Six 6 mm cables run to terminals on a robot's switch panel, and a tug of 50 N on any one of them must not reach its terminal. Two upright 40 mm posts with T-slots for M6 nuts stand at x = ±205 mm; from their front faces (y = 0) the cables run on toward the terminals at y = 87 to 100, level with each other, at x = ±12, ±51 and ±112. The support belongs directly under the cables and between or on the posts, indoors and dry, in a quantity of 200 a year.

The cables need a shelf to be tied to and the posts need a flat face to bolt against, so an angle does both. It is laser-cut and folded from 3 mm 5052 aluminium, which needs no paint here.

The shelf is 280 mm wide, to fit between the posts' inner faces 370 mm apart, and reaches 27 mm under the cables. Each cable has a pair of 4 × 5 mm slots, 10 mm apart, so a tie passes down both sides of a 6 mm cable. The slots lie at y = 15, well before the terminals.

The upright web runs on to 432 mm as two flat ears, with 6.6 mm holes at ±205. The ears are the weak place: 18 mm high and 3 mm thick. A 50 N tug on an outer cable puts 39 N on the near screw, and 39 × 65 mm on 27 mm³ gives 94 MPa, about half the yield strength.

The part in build123d (millimetres):

```python
"""Tie bar. It spans the rear posts, and the panel's cables are tied to it. Origin on the shelf, over the web's outer face; the posts' front faces, the brief's y = 0, lie at y = 3 here."""

from build123d import *

SIDES = (-1, 1)  # right, left
BELOW = (Align.CENTER, Align.CENTER, Align.MAX)
CLEAR = {3: 3.4, 4: 4.5, 5: 5.5, 6: 6.6, 8: 9}  # ISO 273 clearance holes
SOCKET_X = 112
KEY_X = 56
TIE_BAR, TIE_SHELF, TIE_Y, TIE_SLOT, TIE_SCREW, TIED_D = (432, 24, 3), (280, 27), 18, (4, 5), 16, 6
LEG_X = 205


def outline(points, plane=Plane.XY):
    """A polygon; a point's third number is the radius of its corner."""
    with BuildSketch() as shape:
        with BuildLine():
            Polyline(*[p[:2] for p in points], close=True)
        make_face()
        for x, y, r in (p for p in points if len(p) > 2):
            fillet(shape.vertices().sort_by_distance((x, y, 0))[0], r)
    return plane * shape.sketch


def folded(points, t, plane):
    """Section of a sheet folded along a line of points, inside radius t; the metal lies to the line's left."""
    ways = [(Vector(b) - Vector(a)).normalized() for a, b in zip(points, points[1:])]
    lefts = [Vector(-w.Y, w.X) * t for w in ways]
    near, far = [points[0]], [tuple(Vector(points[0]) + lefts[0])[:2]]
    for k, p in enumerate(points[1:-1]):
        left = ways[k].cross(ways[k + 1]).Z > 0
        near.append((*p, 2 * t if left else t))
        far.append((*tuple(Vector(p) + (lefts[k] + lefts[k + 1]) / (1 + ways[k].dot(ways[k + 1])))[:2], t if left else 2 * t))
    return outline([*near, points[-1], tuple(Vector(points[-1]) + lefts[-1])[:2], *far[::-1]], plane)


def holes(d, spots, plane=Plane.XY):
    with BuildSketch(plane) as shape:
        with Locations(*spots):
            Circle(d / 2)
    return shape.sketch


SWITCH_DEEP = 47
ISOLATOR_DEEP = 60
TERMINALS = {"service": (-SOCKET_X, SWITCH_DEEP), "key": (-KEY_X + 5, SWITCH_DEEP), "battery": (-12, ISOLATOR_DEEP), "bus": (12, ISOLATOR_DEEP),
             "release": (KEY_X - 5, SWITCH_DEEP), "charge": (SOCKET_X, SWITCH_DEEP)}  # x, and how far behind the panel's face

w, h, t = TIE_BAR
with BuildPart() as bar:
    extrude(folded([(TIE_SHELF[1], 0), (0, 0), (0, -h)], t, Plane.YZ), amount=TIE_SHELF[0] / 2, both=True)
    with Locations((0, t / 2, -2 * t)):
        Box(w, t, h - 2 * t, align=BELOW)
    extrude(holes(CLEAR[6], [(s * LEG_X, -TIE_SCREW) for s in SIDES], Plane.XZ), amount=-t, mode=Mode.SUBTRACT)
    with Locations(*[(x + s * (TIED_D + TIE_SLOT[0]) / 2, TIE_Y) for x, _ in TERMINALS.values() for s in SIDES]):
        Box(*TIE_SLOT, t, align=BELOW, mode=Mode.SUBTRACT)

result = bar.part
```
